- Purpose: side skin of one link in a snake robot that slides over ladder rungs.
- Datum: front hinge axis z, x aft; the part is on +y. Body radius 28 mm.
- Front: a ball of 28 mm radius at the origin. In a 90° bend this skin meets teeth 2 mm wide at z = 0, ±5, ±10, ±15, and the flank of an actuator 14.25 mm from the spine.
- Inside: an actuator, end at x = 34.75, side at y = 17, z ±14.25. Wires and plugs on that side reach y = 24.5; wires come in ahead of the actuator, at x 28 to 34, near z = -19 and within z ±10, and leave aft near z = 0, below y = 23.5.
- Rear: a rounded ear turns about a y axis at x = 70, up to 14 mm toward this skin. Beside it the next skin has 3 mm slots at y = 15, which need teeth. The teeth must end before a knuckle, a ball of 28 mm radius about x = 70 that starts at x = 61.
- Neighbouring skins fill y below 14. They have M2 threads along y at x = 38.5, z ±18, and ribs 1 mm high at x 40.5 to 42, z ±14.25 to ±21.
- Rungs press with 53 N and drag each side aft with 27 N; the skin must not creep.
- Yearly need: 140.

The front must mesh with the teeth ahead, so it has seven slots of 3 mm with six 2 mm teeth between them, which leaves 0.5 mm on each side. The tips start at x = 15: bent to 90°, they pass the actuator's flank by 0.75 mm. Their inner face is a ball of 28.5 mm radius, and the slots flare at the mouth as a lead-in.

Behind the comb the wall is 2 mm thick, with a vault of 26 mm radius for wires and plugs. Aft, two 2 mm teeth run on for the slots at y = 15. Between them the edge stops 0.5 mm short of the ear, with a 20 mm window for the wires.

Against the aft drag, a ledge stands 0.2 mm before the actuator's end. It bears on about 4.4 mm² beside the rounded corner, so 27 N gives 6 MPa. Grooves take the neighbours' ribs, and two sunk M2 screws hold the part.

It is ABS, printed on its two seats with the front teeth upright and the layers along all the teeth.

CAD program (CadQuery, mm):

```python
"""Cheek. The skin between two comb covers: a short comb ahead, a vault for wires, plugs and board, and the outer teeth of the long combs."""

import math
import cadquery as cq

LINK = 70
BODY_R = 28
WALL = 2
GAP = 0.5  # between shells that pass each other
FIT = 0.2  # between a shell and what it lies on
FAR = 200  # length of a cut that goes through everything
M2, M25 = 2, 2.5
CLEAR = {M2: 2.4, M25: 2.9}
M2_SINK = 4.6
SERVO_L, SERVO_W, SERVO_H = 46.5, 28.5, 34
SERVO_NOSE = 11.25
SERVO_TAIL = SERVO_L - SERVO_NOSE
SERVO_END = LINK - SERVO_TAIL  # the far end, in the link's frame
SLOT, TOOTH = 3, 2
COMB_PITCH = SLOT + TOOTH
ROOT_R = 1
SHORT_SLOTS = (28.5, 28.5, 27.5, 25)  # roots from the hinge axis, from the middle slot outward
KNUCKLE_FROM = LINK - 9
RAMP_FROM = LINK - 16  # the long teeth sink into the knuckle
TIPS_AT, TIPS_R, TIPS_RAMP = 15, 26, 5  # the short teeth
TIP_TAPER = 0.5
TIP_TAPER_L = 2.5
EAR_R = 14
EAR_ROOF = 24  # the ear's front is open up to its roof, over the hub and the wires
CHEEK_END = LINK - EAR_R - GAP
CHEEK_W = 47.8
WINDOW_W = 20
CHEEK_ROOM = ((30.6, 5), (29.2, 11), (26.6, 18.2), (21.5, 18.2), (18.5, 24))  # its edge behind the comb
STOP_L, STOP_Z = 4.5, 10.5  # a ledge before the servo's far end, so that the rungs can't drag the skin aft onto the wires
SHELL_SCREW_X, SHELL_SCREW_Z = 38.5, 18
KEY, KEY_H, KEY_TOP = (40.5, 42), 1, 21  # a rib on each side of a cover, in a groove of the cheek
HEAD_TIP = LINK - 72
HEAD_R, HEAD_TAPER = 26.5, 12
HEAD_SEAM = HEAD_TIP + HEAD_R
NECK_R, NECK_BEAD, NECK_END = 22.8, 2.5, 30.5  # the cap's groove and bead
SIDES = (1, -1)


def block(x, y, z):
    """A box between two values of each coordinate."""
    center = tuple(sum(span) / 2 for span in (x, y, z))
    return cq.Workplane("XY", origin=center).box(*(abs(b - a) for a, b in (x, y, z)))


def about(half):
    return -half, half


def barrel(radius, start, end):
    """A cylinder on the spine."""
    return cq.Workplane("YZ", origin=(start, 0, 0)).circle(radius).extrude(end - start)


def both_sides(half):
    """An outline from its points on one side of the spine."""
    return [*half, *((x, -y) for x, y in reversed(half))]


def skin_section(front):
    """Half a link's section, from the given points at its front to the ramp that sinks into the knuckle."""
    on_knuckle = math.sqrt(BODY_R**2 - (LINK - KNUCKLE_FROM) ** 2)
    points = [*front, (RAMP_FROM, BODY_R), (KNUCKLE_FROM - FIT, on_knuckle), (KNUCKLE_FROM - FIT, 0)]
    return cq.Workplane("XY").polyline(points).close()


def cut_screw_seats(body, places):
    """Clearance and a sunk seat for M2 screws whose heads bear at the places."""
    seats = cq.Workplane("XZ", origin=(0, EAR_R + WALL, 0)).pushPoints(places)
    return body.cut(seats.circle(CLEAR[M2] / 2).extrude(BODY_R)).cut(seats.circle(M2_SINK / 2).extrude(-BODY_R))


CHEEK_SCREWS = [(SHELL_SCREW_X, side * SHELL_SCREW_Z) for side in SIDES]
TIPS = [(TIPS_AT, 0), (TIPS_AT, TIPS_R), (TIPS_AT + TIPS_RAMP, BODY_R)]
HEAD_FRONT = [(HEAD_SEAM, 0), (HEAD_SEAM, HEAD_R), (HEAD_SEAM + HEAD_TAPER, BODY_R)]


def cut_short_comb(body):
    """The socket for the knuckle ahead, the flared slots for its teeth, and the mitred corners."""
    body = body.cut(cq.Workplane("XY").sphere(BODY_R + GAP))
    outer, mouth = len(SHORT_SLOTS) - 1, SLOT / 2 + TIP_TAPER
    for k in range(-outer, outer + 1):
        points = both_sides([(0, mouth), (TIPS_AT, mouth), (TIPS_AT + TIP_TAPER_L, SLOT / 2), (SHORT_SLOTS[abs(k)], SLOT / 2)])
        slot = cq.Sketch().polygon([*points, points[0]]).vertices(">X").fillet(ROOT_R)
        body = body.cut(cq.Workplane("XZ", origin=(0, 0, k * COMB_PITCH)).placeSketch(slot).extrude(FAR, both=True))
    for side in SIDES:
        mitre = (
            cq.Workplane("XY", origin=(0, 0, side * outer * COMB_PITCH))
            .polyline(both_sides([(0, FAR), (GAP + FAR, FAR), (GAP + WALL, WALL)]))
            .close()
            .extrude(side * BODY_R)
        )
        body = body.cut(mitre)
    return body


def cut_neck(body):
    """The flange at the head's seam, which grips the cap's groove."""
    body = body.cut(barrel(NECK_R + FIT, HEAD_SEAM, NECK_END))
    return body.cut(barrel(HEAD_R - WALL, HEAD_SEAM + WALL, HEAD_SEAM + WALL + NECK_BEAD + 2 * FIT))


head = False  # True makes the first link's cheek, which holds a round cap in place of the comb

beside, behind = SERVO_W / 2 + FIT, SERVO_END - FIT

cheek = skin_section(HEAD_FRONT if head else TIPS).revolve(360, (0, 0, 0), (1, 0, 0))
cheek = cheek.intersect(block(about(FAR), (EAR_R, FAR), about(CHEEK_W / 2)))

# room for the next link's ear and corners
ear_room = (
    cq.Workplane("XZ", origin=(0, EAR_R + TOOTH, 0))
    .polyline(both_sides([(CHEEK_END, EAR_R), (CHEEK_END - EAR_R, BODY_R), (LINK, BODY_R)]))
    .close()
    .extrude(-BODY_R)
)
cheek = cheek.cut(ear_room)

# it straddles the servo
servo_room = (
    cq.Workplane("YZ", origin=(behind, 0, 0))
    .polyline(both_sides([(EAR_R, beside + GAP), (EAR_R + GAP, beside), (SERVO_H / 2, beside)]))
    .close()
    .extrude(LINK)
)
cheek = cheek.cut(servo_room)

# the vault
ahead = [(NECK_END, beside)] if head else [*CHEEK_ROOM, (CHEEK_ROOM[-1][0], BODY_R), (behind, BODY_R), (behind, beside)]
vault = (
    cq.Workplane("XZ")
    .polyline(both_sides([*ahead, (CHEEK_END - WALL, beside)]))
    .close()
    .extrude(-BODY_R)
    .intersect(barrel(BODY_R - WALL, 0, LINK))
    .cut(block((behind - STOP_L, behind), (0, SERVO_H / 2), (STOP_Z, FAR)))  # leaves the stop, in the corner that no wire passes
)
cheek = cheek.cut(vault)

# the stop's lead-in
lead_in = (
    cq.Workplane("XY")
    .polyline([(behind - GAP, EAR_R), (behind, EAR_R), (behind, EAR_R + GAP)])
    .close()
    .extrude(beside + GAP, both=True)
)
cheek = cheek.cut(lead_in)

cheek = cheek.cut(block((CHEEK_END - WALL, LINK), (0, EAR_ROOF - FIT), about(WINDOW_W / 2)))
cheek = cheek.cut(block((KEY[0] - FIT, KEY[1] + FIT), (0, EAR_R + KEY_H + FIT), about(KEY_TOP + FIT)))
cheek = cut_neck(cheek) if head else cut_short_comb(cheek)
cheek = cut_screw_seats(cheek, CHEEK_SCREWS)

result = cheek
```
